Each optical module carries its type and rating on the face that slides along the floor of a metal cage.

What is fixed:
- a recess in the nickel-plated cover, 27.6 x 15.6 mm and 0.15 mm deep, with 0.4 mm corner radii;
- nothing may stand above the recess's rim, or the cage will scrape it;
- the face reaches 70 °C in service, and modules are pushed in and pulled out by hand many times;
- the text must stay legible for the module's life;
- the label is placed by hand at the end of the line, on 100,000 modules a year.

The cage must pass over the label without catching an edge. I choose self-adhesive polyester film 0.1 mm thick in all, which lies 0.05 mm below the rim. Polyester keeps its size at 70 °C and takes durable print, where paper would scuff and soften.

It measures 27 x 15 mm, so there is 0.3 mm to the recess on every side. That is enough for placing by hand, and the recess itself guides it square. The corners have a 1 mm radius: they clear the recess's 0.4 mm corners even when the label sits off centre, and a round corner lifts less easily than a sharp one. A plain rectangle like this is cut from the roll with a steel-rule die.

The part in CadQuery (millimetres):

```python
"""Rating label."""

import cadquery as cq

LABEL_T = 0.1
LABEL_R = 1
RATING_L = 27
RATING_W = 15
length = RATING_L
width = RATING_W
t = LABEL_T
r = LABEL_R

result = (
    cq.Workplane("XY")
    .rect(length, width)
    .extrude(t)
    .edges("|Z")
    .fillet(r)
)
```
